- **Job:** hold cables and a slurry hose upright above the head bridge of a lapping machine. Some lead on to a head that travels 185 mm, so their fixed end must not slip.
- **Stands on:** the flat top of a 38 mm steel plate, which can be drilled and tapped. Datum O is a point on that top.
- **Holds:** bundles of 5 to 15 mm diameter, at heights of 125, 225 or 275 mm above O. Depending on the station, they run in front of the part or behind it. One design serves all stations.
- **Room from O, cables included:** 20 mm to each side, 60 mm forward, 19 mm back (only 4 mm back below a height of 30 mm), 400 mm up.
- **Load:** 5 N in any direction at any holding point, by estimate. It may give 5 mm there.
- **Surroundings:** ventilated sheet hood over a wet process, 20 to 35 °C.
- **Number:** 125 a year, five per machine.

The post has to reach 275 mm up but carries only 5 N, so a bent strip is enough. It is laser-cut from 3 mm S235 and bent once, which needs no tooling of its own for 125 a year. Zinc plating protects it from the damp air. The slurry hose is tied behind the post at 225 mm and leads forward over its top, where it rubs as the head travels. The square edges that a laser leaves would chafe it there, so all edges are rounded to 0.5 mm: the flat strip is brushed before it is bent and plated.

Pairs of slots sit every 50 mm from 75 to 275 mm. That covers all three heights with one part and leaves two spare. A cable tie passes through both slots of a pair, so it cannot slide down, and it can hold a bundle on either face. Each slot is 4 x 8 mm and stands upright, to take the tie's band edge-up.

The strip is 30 mm wide. Beside the foot's nearer hole 23.4 mm is left, where 5 N gives 5 × 275 / (23.4 × 3² / 6) = 39 MPa, far below the steel's yield of 235 MPa. The leg's bending moves the top slots 5 × 275³ / (3 × 210,000 × 67.5) = 2.45 mm. The foot bends too, over the 16 mm to its nearer screw, and adds 5 × 275² × 16 / (210,000 × 67.5) = 0.43 mm. That makes 2.9 mm, within the 5 mm allowed.

The 45 mm foot has two 6.6 mm holes for M6 screws, 20 mm apart, so the post cannot turn on one screw.

The part in build123d (millimetres):

```python
"""Cable post."""

from build123d import *

SCREW_CLEAR = 6.6  # for M6
BRACKET_T = 3
STRIP_W = 30
CABLE_POST = (45, 290)
STRIP_HOLES = (9, 29)
EDGE_R = 0.5  # the slurry hose rubs over the post's top
TO_FRONT = Rot(90, 0, 0)
TO_RIGHT = Rot(0, 0, 90) * TO_FRONT


def level(z):
    return Pos(0, 0, z)


def pair(frame, across):
    return [frame * Pos(i * across / 2, 0, 0) for i in (-1, 1)]


def raised(frames, z):
    return [frame * level(z) for frame in frames]


ACROSS = Rot(0, 0, 90)
LOW = (Align.CENTER, Align.CENTER, Align.MIN)
CUT = Mode.SUBTRACT


def disc(d, start, end, mode=Mode.ADD, at=(Location(),)):
    with Locations(*raised(at, start)):
        Cylinder(d / 2, end - start, align=LOW, mode=mode)


def bore(d, start, end, at=(Location(),)):
    disc(d, start, end, CUT, at)


def slot(width, length, start, end, at, mode=CUT):
    with BuildSketch(*raised(at, start)) as sketch:
        SlotOverall(length, width)
    extrude(sketch.sketch, end - start, mode=mode)


def left_of(a, b):
    way = (Vector(*b) - Vector(*a)).normalized()
    return Vector(-way.Y, way.X)


def folded(points, t, r, start, end, plane=Plane.XY):
    """Sheet of thickness t that lies left of a line through points, bent at each with inside radius r."""
    edges, ends = [], []
    for side in (0, t):
        last = first = Vector(*points[0]) + left_of(*points[:2]) * side
        for before, corner, after in zip(points, points[1:], points[2:]):
            a, b = left_of(before, corner), left_of(corner, after)
            reach = r + t if a.cross(b).Z > 0 else -r
            centre = Vector(*corner) + (a + b) * (reach / (1 + a.dot(b)))
            arc = [centre + way * (side - reach) for way in (a, (a + b).normalized(), b)]
            edges += [Edge.make_line(last, arc[0]), Edge.make_three_point_arc(*arc)]
            last = arc[2]
        ends.append((first, Vector(*points[-1]) + left_of(*points[-2:]) * side))
        edges.append(Edge.make_line(last, ends[-1][1]))
    edges += [Edge.make_line(*tips) for tips in zip(*ends)]
    extrude(plane.offset(start) * Face(Wire.combine(edges)[0]), end - start, dir=plane.z_dir)


def angled_strip(foot, leg):
    folded([(0, leg), (0, 0), (foot, 0)], BRACKET_T, BRACKET_T, -STRIP_W / 2, STRIP_W / 2, Plane.XZ)
    bore(SCREW_CLEAR, 0, BRACKET_T, [Pos(foot - x, 0, 0) for x in STRIP_HOLES])
    slot(4, 8, 0, BRACKET_T, [at * ACROSS for z in range(leg - 15, 40, -50) for at in pair(level(z) * TO_RIGHT, STRIP_W / 2)])  # for cable ties


with BuildPart() as post:
    angled_strip(*CABLE_POST)
    rims = [post.faces().sort_by(axis)[k] for axis, k in ((Axis.X, -1), (Axis.Y, 0), (Axis.Y, -1), (Axis.Z, -1))]  # the strip's cut sides
    rims += [hole for face in post.faces() for hole in face.inner_wires()]
    fillet([edge for rim in rims for edge in rim.edges()], EDGE_R)

result = post.part
```
